An electric ram tips a robot's ball pan by pushing on a lug above the pan's lever. This part holds the lug up.

Datum: the lever's top face at its outer end, on its centreline. Inboard is positive.

- The lever is a steel tube 40 mm wide.
- The lug is a 6 mm plate whose rear face is 20 mm ahead of the centreline. Its root reaches from 85 to 117 mm inboard and from 158 to 206 mm up.
- The ram's pin is 146 mm inboard and 190 mm up.
- Worst load, as the full pan lifts off: 1.9 kN outboard and 0.73 kN upward at the pin.
- A light brace meets the outboard side; don't count on it.
- A sheet-steel hood, welded to the post afterwards, roofs its top end against rain.
- Outdoors, on a welded and painted frame. 30 a year.

This is a short cantilever with a side load, and welds at both ends. Box tube of 40 x 40 mm suits it. It is as wide as the lever, so its walls stand over the lever's walls, and its front face lies exactly against the lug.

I stand it 100 mm inboard, which puts the lug's root within the face. A length of 212 mm ends 6 mm above the root and leaves room for the weld. The top end stays open, as the hood keeps the rain out of it.

At the foot, the load bends it with 1.9 x 190 + 0.73 x 46 = 395 N m. With a 2.5 mm wall, the section modulus is about 4,200 mm³, so the stress is 94 MPa. S235 gives a margin of 2.5 without the brace.

The tube is sawn square, tumbled, welded and painted with the frame.

The model, in CadQuery:

```python
"""Lever post. It lies along x, which points up when it is fitted; the origin is the middle of its foot, 100 mm inboard of the brief's datum."""

import cadquery as cq

RAIL_WALL = 2.5
PAN_LOW = 192
CRADLE_STRAP_T = 4
CRADLE_TOP = PAN_LOW - CRADLE_STRAP_T
POST = 40
POST_TOP = 400

width = POST
height = POST
wall = RAIL_WALL
length = POST_TOP - CRADLE_TOP

bore = (
    cq.Workplane("YZ")
    .rect(width - 2 * wall, height - 2 * wall)
    .extrude(length)
    .edges("|X")
    .fillet(0.5 * wall)
)

result = (
    cq.Workplane("YZ")
    .rect(width, height)
    .extrude(length)
    .edges("|X")
    .fillet(1.5 * wall)
    .cut(bore)
)
```
